We need a double-ended crank that turns with a servo shaft and pulls two links in opposite directions. Take heights from the fixed deck under it, and radii from the shaft.

The shaft carries an aluminium horn: two arms, 28 mm overall, tapering from 6.4 to 4.4 mm wide, 1.8 mm thick, top at 3.9 mm. Its hub is 8.4 mm across, and each arm has 2 mm holes at radii 7.5 and 11.5. An M3 screw down the middle goes into the shaft.

Each link turns on an M3 stud at radius 22, the two opposite each other. The studs' spacers stand at height 7.4 and need 7.2 mm of stud above that.

Torque is up to 1.85 N m, both ways, without play. With the gripper pressed shut, other parts come within 5.1 mm of the arms' centre line, and within 7.8 mm of the shaft. Quantity: 50 a year, no tooling, next to a servo at 54 °C.

The horn already fits the shaft, so the crank only has to grip the horn. I sink it in a pocket with 0.1 mm a side and drill for a 2 mm spring pin through each arm. The outer holes are the better ones: 1,850 / (2 × 11.5) = 80 N a pin, or 18 MPa over 2.2 mm of plastic.

The bar is 56 × 10 × 5 mm, since the neighbours leave little more than 10 mm of width. At the horn pins it bends with 42 N × 10.5 mm, about 6 MPa. A 12 mm hub surrounds the horn's own hub and stays 0.6 mm off the deck.

The studs are hexagon screws put in from below. Pockets 2.2 mm deep sink their heads and stop them turning, so the nuts on top need one spanner.

It is printed in PETG, top face down, so the pockets for the horn and the screw heads open upward and need no support.

The model, in CadQuery:

```python
"""Crank. The deck lies at Z = 40, and the shaft turns on the Z axis."""

import math

import cadquery as cq

SNUG_PLAY = 0.1  # a side, where pieces are pushed together
EDGE_BREAK = 0.4
MOUTH = 0.3  # chamfer of a screw's hole
M3 = 3
M3_CLEAR, M3_CLOSE = 3.4, 3.2
FLAT_HEAD_H = 1.65
NUT_AF = 5.5
HORN_L, HORN_ROOT_W, HORN_TIP_W, HORN_T = 28, 6.4, 4.4, 1.8
HORN_HUB_D = 8.4
HORN_TOP = 43.9
HORN_HOLE_RADII = (7.5, 11.5)
HORN_PIN_D = 2
HORN_PIN_L = 4
CRANK_R = 22
BAR_W = 10  # crank and links
CRANK_L, CRANK_T, CRANK_Z = 56, 5, 42.4
HUB_D, HUB_FOOT = 12, 40.6
HORN_SCREW_TOP, HORN_SINK_D = 46, 6.1
HEAD_POCKET_DEPTH = 2.2
CRANK_TOP = CRANK_Z + CRANK_T
CRANK_SCREW_Z = CRANK_Z + HEAD_POCKET_DEPTH
CRANK_PINS = [(side * CRANK_R, 0) for side in (1, -1)]
HORN_PINS = [(side * HORN_HOLE_RADII[-1], 0) for side in (1, -1)]
HORN_PIN_DEPTH = HORN_PIN_L - HORN_T + SNUG_PLAY


def at_level(z):
    return cq.Workplane("XY", origin=(0, 0, z))


def from_below(z):
    """Place for a hole that enters upward at that level."""
    return cq.Workplane(cq.Plane((0, 0, z), (1, 0, 0), (0, 0, -1)))


def horn_outline(play=0.0):
    tip = (HORN_L - HORN_TIP_W) / 2
    root_w, tip_w = HORN_ROOT_W / 2 + play, HORN_TIP_W / 2 + play
    return (
        cq.Sketch()
        .polygon([(-tip, -tip_w), (0, -root_w), (tip, -tip_w), (tip, tip_w), (0, root_w), (-tip, tip_w), (-tip, -tip_w)])
        .push([(-tip, 0), (tip, 0)])
        .circle(tip_w)
        .reset()
        .circle(HORN_HUB_D / 2 + play)
        .clean()
    )


crank = at_level(CRANK_Z).slot2D(CRANK_L, BAR_W).extrude(CRANK_T).faces("|Z").edges().chamfer(EDGE_BREAK)

# Hub, flaring out of the bar's sides
flare = (HUB_D - BAR_W) / 2 + EDGE_BREAK
hub = (
    cq.Workplane("XZ")
    .polyline([(0, HUB_FOOT), (HUB_D / 2, HUB_FOOT), (HUB_D / 2, CRANK_Z), (HUB_D / 2 - flare, CRANK_Z + flare), (0, CRANK_Z + flare)])
    .close()
    .revolve(360, (0, 0, 0), (0, 1, 0))
)
crank = crank.union(hub)

# The horn is pushed into this pocket, and a spring pin through each arm carries the torque without play
crank = crank.cut(at_level(HUB_FOOT).placeSketch(horn_outline(SNUG_PLAY)).extrude(HORN_TOP - HUB_FOOT))
crank = crank.faces("<Z").edges("%CIRCLE").edges(cq.selectors.RadiusNthSelector(0)).chamfer(MOUTH)
crank = crank.cut(at_level(HORN_TOP).pushPoints(HORN_PINS).circle(HORN_PIN_D / 2).extrude(HORN_PIN_DEPTH))

# Sunk seat of the horn screw
seat_top = HORN_SCREW_TOP - FLAT_HEAD_H + (HORN_SINK_D - M3) / 2
crank = (
    crank.cut(at_level(seat_top).circle(HORN_SINK_D / 2).extrude(CRANK_TOP - seat_top))
    .copyWorkplane(at_level(seat_top))
    .pushPoints([(0, 0)])
    .cskHole(M3_CLEAR, HORN_SINK_D, 90)
)

# The crank screws' hexagon heads are pushed into the underside, and can't turn
flat_r = NUT_AF / 2 + SNUG_PLAY
corner_r = flat_r / math.cos(math.pi / 6)
hexagon = [
    (corner_r, 0),
    (corner_r / 2, flat_r),
    (-corner_r / 2, flat_r),
    (-corner_r, 0),
    (-corner_r / 2, -flat_r),
    (corner_r / 2, -flat_r),
]
head_pocket = at_level(CRANK_Z).polyline(hexagon).close().extrude(HEAD_POCKET_DEPTH)
for x, y in CRANK_PINS:
    crank = crank.cut(head_pocket.translate((x, y, 0)))
crank = (
    crank.copyWorkplane(from_below(CRANK_SCREW_Z))
    .pushPoints(CRANK_PINS)
    .cskHole(M3_CLOSE, M3_CLOSE + 2 * MOUTH, 90)
)

result = crank
```
